Air must not slip round the lift-out filter tray of a robot's dust bin, which is opened at every emptying. The seal is fixed under the tray, 80 by 150 mm with its corners rounded to 7 mm along the front and 5 mm along the rear, and lies on a ledge that is 3.6 mm wide, starts 0.4 mm outside the tray's edge and is 1.9 mm below it when the lid is shut; just inside, a rim of the tray begins 3.6 mm in from its edge. Suction reaches 1,200 Pa, the lid's snap tabs can spare about 10 N for this seal, and 100,000 a year are needed.

The lid's small force decides this seal: it must close under a few newtons along some 450 mm. Solid rubber would need far more, so it is soft semi-closed-cell EPDM foam, which becomes airtight once squeezed.

The sheet is 3 mm thick. In the 1.9 mm gap it is compressed by 37%, enough to close the cells and take up a slightly warped tray. At about 4 kPa over the 3.2 mm that bears on the ledge, that costs 450 × 3.2 mm² × 4 kPa = 5.8 N.

The ring is flush with the tray's outer edge and 3.5 mm wide, so it ends 0.1 mm short of the rim, which guides it when it is stuck on. Fixed to the tray, it comes out with the filter and can be wiped clean. A flat ring needs only a steel-rule die.

The model, in CadQuery:

```python
"""Filter gasket. x = y = 0 is the robot's centre, 83 mm ahead of the tray's middle (+x is ahead); z = 0 is the face that meets the ledge."""

import cadquery as cq

BIN_FRONT = -40
BIN_NOSE = 78
DUST_BACK = -126
NOSE_R = 10
DUST_R = 8
WELL_WALL = 2.5
FILTER_LEDGE = 6.2

thickness = 3


def chamber(inset=0):
    """The dust chamber, from the outside of its walls inward."""
    length = BIN_FRONT - DUST_BACK - 2 * inset
    width = 2 * (BIN_NOSE - inset)
    return (
        cq.Workplane("XY", origin=((BIN_FRONT + DUST_BACK) / 2, 0, 0))
        .rect(length, width)
        .extrude(thickness)
        .edges("|Z and >X")
        .fillet(NOSE_R - inset)
        .edges("|Z and <X")
        .fillet(max(DUST_R - inset, 0.5))
    )


result = chamber(WELL_WALL + 0.5).cut(chamber(FILTER_LEDGE + 0.3))
```
